Behind a robot's tinted hatch cover, one frame joins cover, hinges, lock, display and seal. Datum: the seam plane at the front wall, x to the robot's left, y up the slope, z outward.

- The cover's inside is the outer limit.
- 6 mm hinge pins at y 290, z -52, outside brace faces at x ±93, each with a shoulder 12 long on a 1 mm washer. Swing 60 degrees.
- Body opening: corners at (±135, 21) R75, (±212, 127) R200 and (±188, 261) R42. A 7 mm seal runs 2 to 9 mm outside it, squeezed to 5.
- Display, 260 x 164, centred on y 141. Its carrier takes M4 screws from behind at x ±141, y 108 and 170, into press-in inserts 8 long for 5 mm holes. A 90 N actuator pushes this carrier at x -79.
- Camera at y 238, M3 screws at x ±15.
- Lock bolt, 6 mm, along x at y 42, z -21, from x -86 to -80. The hatch is set up to 4 mm along the slope.

60 a year.

Hinge arms, lock tongue and seal seat point in different directions from one plate, so I print them together in PA12. The plate is 4 mm thick, cut to the cover's inside less 0.2 mm for the bond, with a 264 x 168 opening for the display. Two beams, 10 wide and 9 high, stand at x ±141, where the carrier's screws need depth.

Each hinge arm is an arc of 62 to 80 mm radius about its own pin. As the hatch swings, the arm slides along its own path and needs little room at the opening's edge. The actuator sits near one side, so that arm takes 90 x 179 / 200 = 81 N. At 80 mm, on a section of 18 x 11.6, that is 10 MPa.

The seal lies in a rebate at z 5, which squeezes it by 2 mm. The lock tongue is 6 mm thick, with an eye of 16 x 8, long up the slope, so the bolt still enters after the hatch is set.

The model, in CadQuery:

```python
"""Hatch frame."""

import math
import cadquery as cq

SIDES = (-1, 1)


def polar(radius, angle):
    return radius * math.cos(math.radians(angle)), radius * math.sin(math.radians(angle))


def slot(d, play):
    """A hole drawn out by so much each way, as a rounded rectangle."""
    return d + 2 * play, d, d / 2 - 0.01


def grid(a, b, at=(0, 0)):
    """The four corners of an a by b pattern."""
    return [(at[0] + sa * a / 2, at[1] + sb * b / 2) for sa in SIDES for sb in SIDES]


SHELL_W, SHELL_L, SHELL_R = 468, 608, 135
SHELL_Z, ROOF_Z = 193, 632
SHOULDER_R, BROW_R = 75, 210
FRONT_Y = SHELL_L / 2
FASCIA_WALL = 2.5
SEAM_Z = 403
SEAM_TILT = 53
HATCH_MOUTH = [(135, 21, 75), (212, 127, 200), (188, 261, 42)]  # half of the opening in the seam plane; it leaves a moulded land 21 wide, which takes the seal and sheds the rain
HATCH_LOCK_X, HATCH_LOCK_AT, BRACKET_T, TONGUE_T, TONGUE_GAP = 90, (42, -21), 4, 6, 2  # up the seam and square to it
HATCH_EYE = slot(8, 4)
BRACE_X = 90
BRACE_T = 3
HINGE = (88, 603)
WASHER_T = 1
NECK_X, NECK_W, NECK_R, NECK_ANGLES = BRACE_X + BRACE_T + WASHER_T + 0.2, 11.6, (62, 80), (-67, 21)
FRAME_Z = (3, 7)
SEAL_SPAN = (2, 9)
SEAL_SEAT_Z = 5
FRAME_RIM_SPAN, FRAME_RIM_H = (-1, 20), 3
DISPLAY = (260, 164, 11)
DISPLAY_Y = 141
BEAM_X = 141
PLATE_SCREWS = grid(2 * BEAM_X, 62, (0, 139))
EYE_Y = 238


def block(x, y, z):
    """A box between two values on each axis."""
    return cq.Workplane("XY", origin=(min(x), min(y), min(z))).box(
        abs(x[1] - x[0]), abs(y[1] - y[0]), abs(z[1] - z[0]), centered=False
    )


def level(z):
    return cq.Plane.XY(origin=(0, 0, z))


def across(x):
    """The plane at x whose sketch axes are y and z."""
    return cq.Plane.YZ(origin=(x, 0, 0))


def outline(plane, corners):
    """A polygon on a plane; a third number in a corner is its radius."""
    face = cq.Face.makeFromWires(cq.Wire.makePolygon([cq.Vector(c[0], c[1], 0) for c in corners], close=True))
    for u, v, *radius in corners:
        if radius:
            corner = min(face.Vertices(), key=lambda p: (p.Center() - cq.Vector(u, v, 0)).Length)
            face = face.fillet2D(radius[0], [corner])
    return face.moved(plane.location)


def prism(plane, corners, height):
    return cq.Workplane(obj=cq.Solid.extrudeLinear(outline(plane, corners), plane.zDir * height))


def rounded(size, at=(0, 0)):
    """The corners of a rounded rectangle (width, height, radius)."""
    w, h, r = size
    return [(at[0] + a * w / 2, at[1] + b * h / 2, r) for a, b in ((-1, -1), (1, -1), (1, 1), (-1, 1))]


def grown(size, by):
    return size[0] + 2 * by, size[1] + 2 * by, size[2] + by


SEAM = cq.Plane(
    origin=(0, FRONT_Y, SEAM_Z),
    xDir=(-1, 0, 0),
    normal=(0, math.sin(math.radians(SEAM_TILT)), math.cos(math.radians(SEAM_TILT))),
)


def shell_skin(inset=0):
    """The body's outer shape, or the room inside a wall of that thickness."""
    half, roof, brow = SHELL_W / 2 - inset, ROOF_Z - inset, BROW_R - inset
    brow_y, brow_z, core = FRONT_Y - BROW_R, ROOF_Z - BROW_R, 40
    skin = (
        prism(level(SHELL_Z + inset), rounded(grown((SHELL_W, SHELL_L, SHELL_R), -inset)), roof - SHELL_Z - inset)
        .faces(">Z")
        .edges()
        .fillet(SHOULDER_R - inset)
    )
    front = (
        cq.Workplane("YZ")
        .polyline([(brow_y + core, brow_z), (SHELL_L, brow_z), (SHELL_L, 2 * ROOF_Z), (brow_y, 2 * ROOF_Z), (brow_y, brow_z + core)])
        .close()
        .extrude(SHELL_W, both=True)
    )
    sections = []
    for angle in range(0, 91, 9):  # over the brow the corner radius runs from the plan's to the shoulder's
        c, s = polar(1, angle)
        corner, root = SHELL_R + (SHOULDER_R - SHELL_R) * s * s - inset, core / (c + s)
        plane = cq.Plane(origin=(0, brow_y, brow_z), xDir=(1, 0, 0), normal=(0, -s, c))
        sections.append(outline(plane, [(-half, root), (half, root), (half, brow, corner), (-half, brow, corner)]).outerWire())
    return skin.cut(front).union(cq.Workplane(obj=cq.Solid.makeLoft(sections)))


def hatch_mouth(z, by, height):
    """The opening under the hatch, grown by so much."""
    corners = HATCH_MOUTH + [(-x, *rest) for x, *rest in HATCH_MOUTH[::-1]]
    wire = outline(level(z), corners).outerWire().offset2D(by, "arc")[0]
    return cq.Workplane(obj=cq.Solid.extrudeLinear(cq.Face.makeFromWires(wire), cq.Vector(0, 0, height)))


def mouth_band(z, span, height):
    """A band round that opening, between two distances from its edge, in the hatch's coordinates."""
    return hatch_mouth(z, span[1], height).cut(hatch_mouth(z, span[0], height))


EYE_SCREWS = [(-15, EYE_Y), (15, EYE_Y)]


def on_seam(point):
    """A y, z place of the robot as y, z of the hatch."""
    return SEAM.toLocalCoords(cq.Vector(0, *point)).toTuple()[1:]


def make_neck(x, hinge):
    """A curved neck from the hinge, with its low side at x."""
    start, end = [180 - SEAM_TILT - a for a in NECK_ANGLES]
    middle = (start + end) / 2
    inner, outer = NECK_R
    pivot = cq.Workplane("YZ", origin=(x, *hinge))
    sector = (
        pivot.moveTo(*polar(inner, end))
        .lineTo(*polar(outer, end))
        .threePointArc(polar(outer, middle), polar(outer, start))
        .lineTo(*polar(inner, start))
        .threePointArc(polar(inner, middle), polar(inner, end))
        .close()
        .extrude(NECK_W)
    )
    hub = cq.Workplane("YZ", origin=(x, *hinge)).circle(20 / 2).extrude(NECK_W)
    leg = cq.Plane(origin=(x, *hinge), xDir=(0, *polar(1, start)), normal=(1, 0, 0))
    bore = cq.Workplane("YZ", origin=(x, *hinge)).circle(6.3 / 2).extrude(NECK_W)
    return sector.union(hub).union(prism(leg, rounded((outer, 18, 3), (outer / 2, 0)), NECK_W)).cut(bore)


def make_hatch_frame():
    """On the seam plane: x runs to the robot's left, y up the slope and z outward."""
    hinge, eye, (low, high) = on_seam(HINGE), HATCH_LOCK_AT, FRAME_Z
    tongue = across(BRACKET_T + TONGUE_GAP - HATCH_LOCK_X)

    frame = block((-SHELL_W, SHELL_W), (0, SHELL_W), FRAME_Z)
    window = prism(level(low), [(152, 62, 6), (197, 134, 60), (184, 238, 24), (152, 254, 6)], high - low)
    frame = frame.cut(window).cut(window.mirror("YZ"))
    for side in SIDES:
        frame = frame.union(block((side * (BEAM_X - 5), side * (BEAM_X + 5)), (0, SHELL_W), (high, high + 9)))  # beams that carry the display plate
    frame = frame.cut(prism(level(low), rounded((DISPLAY[0] + 4, DISPLAY[1] + 4, 5), (0, DISPLAY_Y)), high - low))
    frame = frame.union(mouth_band(high, FRAME_RIM_SPAN, FRAME_RIM_H))
    frame = frame.cut(prism(level(low), rounded((140, 24, 10), (0, 38)), high - low))
    frame = frame.cut(cq.Workplane(level(low)).pushPoints(PLATE_SCREWS).circle(5 / 2).extrude(10))
    frame = frame.cut(cq.Workplane(level(low)).pushPoints(EYE_SCREWS).circle(3.4 / 2).extrude(high - low))
    frame = frame.cut(cq.Workplane(level(low)).center(0, EYE_Y).circle(12 / 2).extrude(high - low))

    for side in SIDES:
        frame = frame.union(make_neck(side * (NECK_X + NECK_W / 2) - NECK_W / 2, hinge))
        frame = frame.union(block((side * (NECK_X - 6), side * (BEAM_X + 5)), (EYE_Y - 8, SHELL_W), (high, high + 7)))  # the neck's root

    frame = frame.union(
        prism(tongue, [(eye[0] - 16, low + 1), (eye[0] - 12.5, eye[1] - 8.5, 6), (eye[0] + 12.5, eye[1] - 8.5, 6), (eye[0] + 14, low + 1)], TONGUE_T)
    )  # takes the lock's bolt
    frame = frame.cut(prism(tongue, rounded(HATCH_EYE, eye), TONGUE_T))
    frame = frame.cut(mouth_band(0, (SEAL_SPAN[0] - 0.3, FRAME_RIM_SPAN[1]), SEAL_SEAT_Z))

    skin = shell_skin(FASCIA_WALL + 0.2).val().moved(SEAM.location.inverse)
    return frame.intersect(cq.Workplane(obj=skin))


result = make_hatch_frame()
```
